At each top corner of a robot's steel frame, one piece joins the tubes and receives the screw that holds the payload rack.

- Datum: the top of a 30 mm square upright, and its axis.
- Two horizontal tubes, 30 mm square, arrive at right angles with their undersides on the datum plane.
- A plastic cover rests on these tubes, with its upper face 33 mm above the datum. It has a 34 mm square opening on the axis, with corner radii of 4 mm. The rack must not press on the cover.
- An M10 screw comes from above and reaches 16 mm into the piece.
- The worst load is 1,040 N, downward.
- The four screws of a finished frame must lie on 620 x 410 mm.
- We build 500 frames a year, so 2,000 pieces.

Strength is no issue: 1,040 N on this section is about 1 MPa. The piece has to be a good joint, a deep thread and a landing face above the cover.

A solid block does all three. It is sawn from 32 mm square S235 bar, which welds readily to the tubes. That is 2 mm wider than the tubes, so a 1 mm ledge runs round the upright's joint. The horizontal tubes are flush with the block below and end 4 mm under its top. They must be welded at their sides and undersides only: the cover lies on them 1 mm from the block, and a 3 mm fillet on top would lift it by 2 mm, to 1 mm above the block, where the rack would press on it.

The block passes the cover's opening with 1 mm on each side. The bar's long edges are rounded to 3 mm before it is sawn, as sharp ones would foul the opening's corners by 0.2 mm. At 34 mm high it stands 1 mm above the cover, so the rack lands on steel.

The M10 thread runs right through, which gives the screw its full 16 mm. It is drilled and tapped after the frame is welded, in one jig over all four blocks. Threads cut earlier would move as the welds shrink.

The part in FreeCAD (millimetres):

```python
"""Load pad."""

import FreeCAD as App
import Part
from FreeCAD import Vector

SKIN = 3
TOP_Z = 316
PAD = 32
PAD_TOP = 317
FRAME_TUBE = (30, 2, 3)
FRAME_TOP = TOP_Z - SKIN
FRAME_Z = FRAME_TOP - FRAME_TUBE[0]


height = PAD_TOP - FRAME_Z
block = Part.makeBox(PAD, PAD, height, Vector(-PAD / 2, -PAD / 2, 0))
block = block.makeFillet(3, [e for e in block.Edges if e.BoundBox.ZLength > height / 2])
block = block.cut(Part.makeCylinder(10 / 2, height))  # M10 x 1.5 - 6H

result = block
Part.show(result)
```
